- Keeps water out where a motor's encoder lead leaves its housing.
- Lead: round jacket, 6.8 mm across.
- Seat: a round hole in a plastic boss, 9.4 mm wide at its open foot and narrowing by 1° a side over 7.3 mm of depth. The far end is closed but for a 7.2 mm hole.
- Once the bush is in, the boss's foot is welded onto a flat wall with a 7.3 mm hole for the lead.
- The bush must not push the boss off that wall, either during welding or later.
- It doesn't hold the lead against pull.
- Splash water and traces of oil, up to 94 °C.
- 30,000 a year, one to a motor.

The seal has to press sideways, on jacket and seat, and never lengthwise, since that would load the weld. So the squeeze comes from the diameters alone.

Between a 6.8 mm jacket and a 9.4 mm seat there is 1.3 mm. The bush is 9.8 mm outside with a 6.6 mm bore, a wall of 1.6 mm, and is squeezed by 19%. Its outside tapers by 1°, like the seat, which keeps the squeeze even along its length.

Rubber doesn't shrink in volume; it moves. At 4.8 mm long in a seat of 7.3 mm, the bush fills about 82% of the room. Squeezed, it grows to about 6 mm, and it grows at both ends. Left flush with the boss's foot, it would press on the wall and load the weld. So it must be pushed in until its wide end lies 1.2 mm inside the foot. There it can lengthen freely without reaching the wall or the far end, and the taper brings the squeeze to about 20%.

I press it in nitrile rubber, which stands oil and this heat. A 0.4 mm chamfer on the narrow end helps it into the seat.

The part in CadQuery (millimetres):

```python
"""Cable bush. Squeezed between its seat and the jacket, it seals on both and puts no load on the boss's weld"""

import math
import cadquery as cq

LEAD_IN = 0.4
BUSH_OD = 9.8
BUSH_BORE = 6.6
BUSH_L = 4.8
tan = lambda degrees: math.tan(math.radians(degrees))

bush = (
    cq.Workplane("XZ")
    .polyline([(0, 0), (BUSH_OD / 2, 0), (BUSH_OD / 2 - BUSH_L * tan(1), BUSH_L), (0, BUSH_L)])
    .close()
    .revolve(360, (0, 0), (0, 1))
    .faces(">Z").edges().chamfer(LEAD_IN)
    .faces(">Z").workplane(origin=(0, 0, 0)).hole(BUSH_BORE)
)

result = bush
```
